A sheet hood covers the ram of a clay gun. Its front end stands open behind a thick bulkhead, and slag can fly in over the top. This part closes that gap. Sizes are from the gun's axis.

- The hood is 3 mm sheet, 220 wide outside, its top 189 above the axis, with outer corner radii of 27. The part meets its front edge.
- The bulkhead's round head is 236 across; its rear face is 4 ahead of the hood's edge.
- Eight M16 bolt heads stand 10 out of that face on a 196 circle, the first at 22.5° from horizontal; they are 24 across flats.
- Two gussets reach 107 from the axis.
- The hood, with this part on it, is lowered from above and lifted off for service.
- 40 a year.

The opening's size is settled by two neighbours. The bolt heads reach 112 mm from the axis and the bulkhead's rim ends at 118. An opening of 114 mm radius clears the heads by 2 mm and still overlaps the rim by 4, so slag finds no straight way in over the top.

The lower edge is set by the rim, not by the bolt heads. The outermost upper bolt heads rise to 51 mm above the axis, under the curved inner edges of the part's legs. Legs that stop at 60 mm come down without touching. But they leave a slit open under each leg, between the bulkhead's rim and the hood's side, up to 5 mm wide and 10 high, and slag can fly straight through it. So the legs run on down to 45 mm above the axis, along the same 114 mm arc. That shuts both slits, as the hood's side passes behind the rim at 50 mm, and the hood still lifts straight off, as the arc lies above the bolt heads all the way.

What remains is an arch 220 mm wide and 144 high, with 27 mm corners to match the hood. It is cut by laser from 3 mm S235, the hood's own thickness, which suits the weld. It leaves 1 mm to the bulkhead, and carries no load.

The part in build123d (millimetres):

```python
"""Gun hood front. The gun's axis runs along y at z = 1316 (TOOL_Z); y = 0 is the middle of the sheet."""

import math
from build123d import *

TOOL_Z = 1316
HOOD_X = 110
HOOD_Z = 1505
HOOD_T = 3
HOOD_R = 24
GUN_FLANGE = 236
CLEAR = {3: 3.4, 4: 4.5, 5: 5.5, 6: 6.6, 8: 9, 10: 11, 12: 13.5, 16: 17.5, 20: 22}
CUT = Mode.SUBTRACT


def field(x0, x1, y0, y1, mode=Mode.ADD, r=0):
    with Locations(((x0 + x1) / 2, (y0 + y1) / 2)):
        if r:
            RectangleRounded(abs(x1 - x0), abs(y1 - y0), r, mode=mode)
        else:
            Rectangle(abs(x1 - x0), abs(y1 - y0), mode=mode)


def holes(d, places=((0, 0),)):
    with Locations(*places):
        Circle(d / 2, mode=CUT)


def round_off(sketch, r, *corners):
    fillet([v for v in sketch.vertices() if any(math.dist((v.X, v.Y), c) < 0.01 for c in corners)], r)


t = HOOD_T
x0 = -HOOD_X
x1 = HOOD_X
z0 = TOOL_Z + 45  # the legs end where the bulkhead's rim covers the hood's sides
z1 = HOOD_Z
r = HOOD_R + HOOD_T
bolts = ()
opening = (GUN_FLANGE - 8, 2)

with BuildPart() as wall:
    with BuildSketch(Plane.XZ) as face:
        field(x0, x1, z0, z1)
        round_off(face, r, (x0, z1), (x1, z1))
        if bolts:
            holes(CLEAR[10], bolts)
        if opening:
            holes(opening[0], [(0, TOOL_Z)])
            field(-opening[1] / 2, opening[1] / 2, z0, TOOL_Z, CUT)
    extrude(amount=t / 2, both=True)

result = wall.part
```
